The last gear stage of a robot's wrist needs a pinion on the 12 mm shaft of a gearhead, which stands free for 19 mm beyond its nose and has a 4 mm key. Measured from the nose, the mating ring gear (84 teeth, module 1) lies at 2 to 12 mm, with its axis 56 mm off; the housing leaves Ø35 round the pinion as far as 15 mm, and then Ø22 as far as 20. Peak torque is 12.7 N m in either direction, in oil, and play is taken out at assembly by swivelling the ring gear's head. Three hundred a year.

The 56 mm between the axes leaves 28 teeth of module 1, with a tip circle of 30. They are 12 wide, 1 mm more than the ring gear on each side.

Under peak torque a tooth carries 12 700 / 14 = 907 N, or 907 / (10 x 1 x 0.35) = 259 MPa at its root, and it reverses. This calls for a case-hardening steel, 16MnCr5, hobbed and hardened, with the bore ground last.

The narrow end of the room is used for a Ø20 hub, 6 long. It brings the bore to 18 mm, nearly the whole free shaft, which gives the key and the retaining compound more length. The bore is 12.03, to leave a film for the compound. The keyway is 1.8 deep, with 2.2 mm of hub above it. Since the play is set later, the teeth are cut with almost none.

The part in CadQuery (millimetres):

```python
"""Pinion 6, about the X axis. The gearhead's nose lies at x = 140, and its shaft points to +X."""

import math
import cadquery as cq

LEAD_IN = 0.3
SET_BACKLASH = 0.004


def polar(radius, angle):
    return radius * math.cos(math.radians(angle)), radius * math.sin(math.radians(angle))


MODULE, TEETH, START, END = 1, 28, 141, 153
PITCH_R = MODULE * TEETH / 2
TIP_R = PITCH_R + MODULE
KEY = (4, 2.5, 1.8)  # DIN 6885: width, depth in shaft, in hub
PLANETARY_SHAFT = 12
PINION6_END = 159


def tooth_gaps():
    """The gaps of a 20 degree involute gear; a tooth is centred on the first axis."""
    base, root = PITCH_R * math.cos(math.radians(20)), PITCH_R - 1.25 * MODULE
    involute = lambda r: math.sqrt((r / base) ** 2 - 1) - math.acos(base / r)
    half_gap = lambda r: math.degrees((math.pi / 2 + SET_BACKLASH) * MODULE / 2 / PITCH_R + involute(max(r, base)) - involute(PITCH_R))
    outer = TIP_R + 0.2
    gap = (
        cq.Workplane("YZ", origin=(START, 0, 0))
        .moveTo(*polar(root, -half_gap(root)))
        .lineTo(*polar(base, -half_gap(base)))
        .threePointArc(polar(PITCH_R, -half_gap(PITCH_R)), polar(outer, -half_gap(outer)))
        .lineTo(*polar(outer, half_gap(outer)))
        .threePointArc(polar(PITCH_R, half_gap(PITCH_R)), polar(base, half_gap(base)))
        .lineTo(*polar(root, half_gap(root)))
        .close()
        .extrude(END - START)
    )
    gaps = cq.Workplane("YZ")
    for k in range(TEETH):
        gaps = gaps.add(gap.rotate((0, 0, 0), (1, 0, 0), 360 * (k + 0.5) / TEETH))
    return gaps


plane = cq.Workplane("YZ", origin=(START, 0, 0))
length = PINION6_END - START

hub = plane.circle(10).extrude(length).faces(">X").edges().chamfer(LEAD_IN)
bore = plane.circle((PLANETARY_SHAFT + 0.03) / 2).extrude(length)
blank = (
    plane.circle(TIP_R)
    .extrude(END - START)
    .edges("%CIRCLE")
    .chamfer(LEAD_IN)
    .union(hub)
    .cut(bore)
    .faces("<X or >X")
    .edges(cq.selectors.RadiusNthSelector(0))
    .chamfer(LEAD_IN)
)

keyway_top = PLANETARY_SHAFT / 2 + KEY[2]
keyway = plane.center(keyway_top / 2, 0).rect(keyway_top, KEY[0]).extrude(length)

result = blank.cut(keyway).cut(tooth_gaps())
```
